Job: drive the belt of a robot's flipper from its root axle. The belt is T10, 75 mm wide and 1,050 long, with a centre rib 10 wide and 6 high. It runs over two equal pulleys 225 mm apart.

Datum is the belt's middle plane, plus is outboard. A metal hub, 48 mm in diameter, lies from -29.5 to +8.5; your part is bonded over it. The flipper's side plates leave room from -31.5 to +33.5. A 64 mm flange on the axle line starts at +24.5.

Peak torque is 90 N m, in both directions. Mud and small stones get in. Weight counts, as it hangs far out on the robot. Eight a year.

Belt length fixes the teeth: (1,050 - 2 × 225) / 2 = 300 mm on each pulley, half of its circumference, so 60 teeth. A groove 11 mm wide takes the rib and keeps the belt in line.

Eight a year justify no mould, and a solid pulley would be heavy. Sintered PA12 allows a thin rim, 55 mm wide, with a deeper band under the groove.

A 2.5 mm disc in the middle plane carries the torque. At the 54 mm hub it is sheared with 90 / 0.027 over π × 54 × 2.5, about 8 MPa. Six ribs, also 2.5 thick, stiffen the rim; they end at +15.5, 9 mm short of the flange.

The hub is 2.9 mm thick round a 48.2 mm bore, which leaves 0.1 mm for adhesive. Over 34 mm of length the bond sees about 0.7 MPa.

CAD program (CadQuery, mm):

```python
"""Root pulley. z runs outboard along the axle; the belt's middle plane, the brief's datum, lies at z = 262.5."""

import math
import cadquery as cq

PULLEY_TEETH = 60
PULLEY_R, RIM_R, BELT_T, TOOTH_H, RIB_W, RIB_H = 94.6, 88.5, 2, 2.5, 10, 6
SPOKES, SPOKE_T, DISC_T = 6, 2.5, 2.5
BACK_R = PULLEY_R + BELT_T
FLIPPER_X = 262.5
ROOT_HUB_X = 233
CLIP_X = 271
FLIPPER_RIM = (235, 290)
ROOT_HUB = (48, CLIP_X - ROOT_HUB_X)
HUB_WALL = 3


def polar(radius, angle):
    return radius * math.cos(math.radians(angle)), radius * math.sin(math.radians(angle))


def pulley(rim, middle, hub, web, hub_d, lead=0.5):
    """T10 pulley with a groove for the belt's rib. A disc carries the torque, ribs stiffen the rim. rim, hub and web: (from, to) along z."""
    step, floor, half, groove_r = 360 / PULLEY_TEETH, PULLEY_R - TOOTH_H - 0.2, RIB_W / 2 + 0.5, PULLEY_R - RIB_H - 0.5
    land = [(floor, -2.3), (PULLEY_R, -1), (PULLEY_R, 1), (floor, 2.3)]
    teeth = [polar(r, k * step + a * step / 7.6) for k in range(PULLEY_TEETH) for r, a in land]

    toothed_rim = (
        cq.Workplane("XY", origin=(0, 0, rim[0]))
        .circle(RIM_R)
        .polyline(teeth).close()
        .extrude(rim[1] - rim[0])
    )
    spokes = (
        cq.Workplane("XY", origin=(0, 0, web[0]))
        .polarArray((RIM_R + hub_d / 2) / 2, 30, 360, SPOKES)
        .rect(RIM_R - hub_d / 2 + 3, SPOKE_T)
        .extrude(web[1] - web[0])
    )
    disc = cq.Workplane("XY", origin=(0, 0, middle - DISC_T / 2)).circle(groove_r - 1).extrude(DISC_T)
    groove_bed = (
        cq.Workplane("XY", origin=(0, 0, middle - half - 4))
        .circle(RIM_R + 1)
        .circle(groove_r - 4)
        .extrude(2 * (half + 4))
    )
    groove = (
        cq.Workplane("XY", origin=(0, 0, middle - half))
        .circle(BACK_R)
        .circle(groove_r)
        .extrude(2 * half)
    )
    boss = (
        cq.Workplane("XY", origin=(0, 0, hub[0]))
        .circle(hub_d / 2)
        .extrude(hub[1] - hub[0])
        .edges("%CIRCLE")
        .chamfer(lead)
    )
    return toothed_rim.union(spokes).union(disc).union(groove_bed).cut(groove).union(boss)


def make_root_pulley():
    hub = (ROOT_HUB_X + 2, CLIP_X - 2)
    wheel = pulley(FLIPPER_RIM, FLIPPER_X, hub, (hub[0] + 2, FLIPPER_RIM[1] - 12), ROOT_HUB[0] + 2 * HUB_WALL)
    bore = (
        cq.Workplane("XY", origin=(0, 0, hub[0]))
        .circle((ROOT_HUB[0] + 0.2) / 2)
        .extrude(hub[1] - hub[0])
    )
    return wheel.cut(bore)


result = make_root_pulley()
```
